A hollow rubber foot, pushed into a hole in a rack's steel base, needs a lock that keeps its barbed stem from folding inward again. Measured upwards from the seat in the foot's tread, the bore is 3.4 mm wide up to 5.0 mm, opens to 3.8 mm by 5.6 mm and ends at the stem's top at 6.9 mm; the barb is widest at 5.3 to 5.6 mm, and below the seat lies a recess 5.8 mm wide and 1.5 mm deep. The lock goes in from below by thumb, must stay clear of the desk, and has to slide down without leaving the foot, so that the barb can fold while the foot is fitted or removed; 12,000 are used a year.

The lock has two positions, and its profile follows from them. Pushed home, a 4 mm bulb sits just above the neck of the bore, latches there and spreads the 3.8 mm socket behind the barb. Pushed down 3.2 mm, the bulb lies in the foot's lower part and only a 1.8 mm tip stands inside the barb, which leaves it room to fold.

The tip rises 3.2 mm above the stem when locked. Pressing it flush is therefore exactly the stroke that frees the foot. A 2 mm long cone leads the bulb through the bore, and a short ramp below it lets it slip back.

The head is 5.5 mm across and 1 mm thick, so it stays 0.5 mm inside the recess. The shank fills the 3.4 mm bore. PA6 is tough and slides well in rubber. The pin is injection moulded with the parting through its axis, so the bulb is no undercut, and gated in the middle of the head.

CAD program (FreeCAD, mm):

```python
"""Foot pin. Origin: the face of the head that seats in the foot. Its bulb latches just above the rack's steel base."""

import FreeCAD as App
import Part
from FreeCAD import Vector

T = 1.5  # thickness of the rack's steel base
FOOT_H = 5
STEM_H = 3.4
BARB_LAND = 0.3
RECESS_H = 1.5
PIN_D = 3.4
PIN_HEAD_D, PIN_HEAD_H = 5.5, 1
BULB_D, BULB_RAMP, BULB_CONE = 4, 0.6, 2
PIN_TIP_D, PIN_STROKE = 1.8, 3.2  # pushed down flush with the stem, the tip leaves the barb room to fold

pad = FOOT_H - RECESS_H
bulb, tip = pad + T + BULB_RAMP, pad + STEM_H + PIN_STROKE
profile = [
    (0, -PIN_HEAD_H), (PIN_HEAD_D / 2, -PIN_HEAD_H), (PIN_HEAD_D / 2, 0), (PIN_D / 2, 0),
    (PIN_D / 2, pad + T), (BULB_D / 2, bulb), (BULB_D / 2, bulb + BARB_LAND),
    (PIN_TIP_D / 2, bulb + BARB_LAND + BULB_CONE), (PIN_TIP_D / 2, tip), (0, tip),
]
wire = Part.makePolygon([Vector(x, 0, z) for x, z in profile + profile[:1]])
pin = Part.Face(wire).revolve(Vector(0, 0, 0), Vector(0, 0, 1), 360)

result = pin
Part.show(result)
```
